The tail fan of a small helicopter drone runs inside its fin. This part surrounds the fan and holds its motor.

Datum: the fan's axis at the fin's middle plane; x aft, y right, z up.

- Fin shells: a pocket of 74 mm diameter, y -6.7 to 6.7, traps the part. Its rims reach in only to y -5.1 and 5.1; between them the fin is hollow.
- Fan: three blades, 70 mm across, within y 4 to 12, blowing left at 22,000 rpm. Thrust 0.7 N, torque 0.007 N m.
- Motor: 14 across, 10.5 long, mounting face at y -4.5, four M2 threads on a 9 mm circle. Its three 1.1 mm wires end in a plug that must stay on.
- Pod cap: 14.6 mm across, over the motor's screws on the pod's left face, with a 2.9 mm peg set in the pod's middle.
- Tail tube: 6 mm, along x at z 5, ending at x -39; it carries the tail.
- Slide switch: 8.5 x 3.7 x 3.5, base at x 32.6, z 31.8, lever facing aft and 9° up.
- 120 a year; motors are replaced at the depot.

Throat, motor pod, tube socket and switch seat must keep their places to each other, so they are one PA12 print, made with the throat upright so that it comes out round.

The throat is 72 mm, which leaves 1 mm round the fan. Its wall is only 0.8 mm, because the shells hold both its edges all round with 0.2 mm of play.

Five struts, 4.4 × 3.2 mm, carry the pod on the left, downstream of the fan. With three blades, no two pass a strut at once.

The wires lie in a groove 2.4 mm wide in the upper front strut. A notch from there is open to the ring's edge, so they are laid in sideways and the plug never passes through a hole.

The tail tube is bonded 10 mm deep in a socket that ends short of the throat. A 1.2 mm web ties the switch's seat to the ring.

CAD program (CadQuery, mm):

```python
"""Duct ring. Around the fan's axis: the throat, five struts, the motor's pod, the spar's socket and the master switch's seat."""

import math
import cadquery as cq

FAN_X, FAN_Z = 215, 59
FIN_EDGE = [(252.6, 109), (260, 61), (247.3, 9)]
DUCT_D, DUCT_HALF, DUCT_WALL = 72, 6.5, 0.8
SWITCH_Z, SWITCH_SINK = 92, 7.7  # in the fin's trailing edge, 79 outside the rotor's disc and walled off from the fan
SWITCH = (8.5, 3.7, 3.5)
SWITCH_PINS = (2.5, 3.2)
STRUTS = 5
STRUT_W = 4.4
STRUT_T = 3.2
POD_D = 14.6
POD_T = 2
TAIL_MOTOR_D = 14
TAIL_HOLES = 9
POD_BORE = 3
LEAD_GROOVE = (2.4, 1.8)
LEAD_NOTCH = 1.4
TAIL_MOTOR_Y = POD_T - DUCT_HALF
SPAR = (6, 0.3)
SPAR_Z = 64
SPAR_TO = 176
SPAR_SOCKET = 10


def sind(angle):
    return math.sin(math.radians(angle))


def cosd(angle):
    return math.cos(math.radians(angle))


def flank(y):
    """A workplane across the craft at y, drawn in x and z."""
    return cq.Workplane("XZ", origin=(0, y, 0))


FIN_SLOPE = (FIN_EDGE[1][0] - FIN_EDGE[0][0]) / (FIN_EDGE[0][1] - FIN_EDGE[1][1])
TRAILING = cq.Plane((FIN_EDGE[0][0] + FIN_SLOPE * (FIN_EDGE[0][1] - SWITCH_Z), 0, SWITCH_Z), xDir=(FIN_SLOPE, 0, -1), normal=(1, 0, FIN_SLOPE))
MASTER_SWITCH = cq.Workplane(TRAILING).workplane(offset=-SWITCH_SINK).plane


def on(plane, u, n):
    """x and z of the point u along and n above a plane, here that of the switch's seat."""
    point = plane.toWorldCoords((u, 0, n))
    return point.x, point.z


outside, spar = DUCT_D / 2 + DUCT_WALL, SPAR_Z - FAN_Z

star = (
    cq.Sketch()
    .circle(POD_D / 2)
    .parray(DUCT_D / 4 + 0.25, 0, 360, STRUTS)
    .rect(DUCT_D / 2 + 0.5, STRUT_W)
    .reset()
    .clean()
)
duct = (
    flank(-DUCT_HALF)
    .placeSketch(star)
    .extrude(-STRUT_T)
    .edges("|Y")
    .filter(lambda e: abs(math.hypot(e.Center().x, e.Center().z) - POD_D / 2) < 0.01)
    .fillet(2.2)
)
duct = duct.cut(flank(TAIL_MOTOR_Y).circle((TAIL_MOTOR_D + 1) / 2).extrude(TAIL_MOTOR_Y))
duct = duct.union(flank(0).circle(outside).circle(DUCT_D / 2).extrude(DUCT_HALF, both=True))

socket = cq.Workplane("YZ", origin=(SPAR_TO - SPAR_SOCKET - FAN_X, 0, spar))
duct = duct.union(socket.circle(SPAR[0] / 2 + 1).extrude(FAN_X - SPAR_TO + SPAR_SOCKET - DUCT_D / 2 + 1.5))
throat = (
    flank(0)
    .circle(DUCT_D / 2)
    .extrude(DUCT_HALF, both=True)
    .intersect(flank(0).center(-DUCT_D / 2, spar).rect(8, 12).extrude(DUCT_HALF, both=True))
)
duct = duct.cut(throat)
bore = cq.Workplane(socket.plane).circle(SPAR[0] / 2 + 0.15).extrude(SPAR_SOCKET)
duct = duct.cut(bore)

# The motor's wires are laid into the upper front strut through a notch that is open to the ring's edge, with their plug on; silicone fills both
groove = (
    flank(STRUT_T - DUCT_HALF - LEAD_GROOVE[1])
    .polarArray((outside + 1 + TAIL_MOTOR_D / 2) / 2, 720 / STRUTS, 360, 1)
    .rect(outside + 1 - TAIL_MOTOR_D / 2, LEAD_GROOVE[0])
    .extrude(-LEAD_GROOVE[0])
)
notch = (
    flank(STRUT_T - DUCT_HALF)
    .polarArray(outside, 720 / STRUTS, 360, 1)
    .rect(4 * DUCT_WALL, LEAD_NOTCH)
    .extrude(-2 * DUCT_HALF)
)
duct = duct.cut(groove).cut(notch)

duct = duct.cut(flank(-DUCT_HALF).circle(POD_BORE / 2).extrude(-POD_T))
duct = duct.cut(flank(-DUCT_HALF).polarArray(TAIL_HOLES / 2, 0, 360, 4).circle(1.15).extrude(-POD_T))

seat = cq.Plane(MASTER_SWITCH.origin - cq.Vector(FAN_X, 0, FAN_Z), MASTER_SWITCH.xDir, MASTER_SWITCH.zDir)
web = [on(seat, SWITCH[0] / 2, -0.5), on(seat, -SWITCH[0] / 2, -0.5), *(((outside - 0.3) * cosd(a), (outside - 0.3) * sind(a)) for a in (51, 45, 39))]
duct = duct.union(flank(SWITCH[1] / 2 - 0.6).polyline(web).close().extrude(-1.2))
duct = (
    duct.union(cq.Workplane(seat).workplane(offset=0.4).box(SWITCH[0] + 1.9, SWITCH[1] + 1.9, 2.8))
    .cut(cq.Workplane(seat).box(SWITCH[0] + 0.2, SWITCH[1] + 0.2, 2, centered=(True, True, False)))
    .cut(cq.Workplane(seat).box(2 * SWITCH_PINS[0] + 1.6, 1.6, 4))
)

result = duct
```
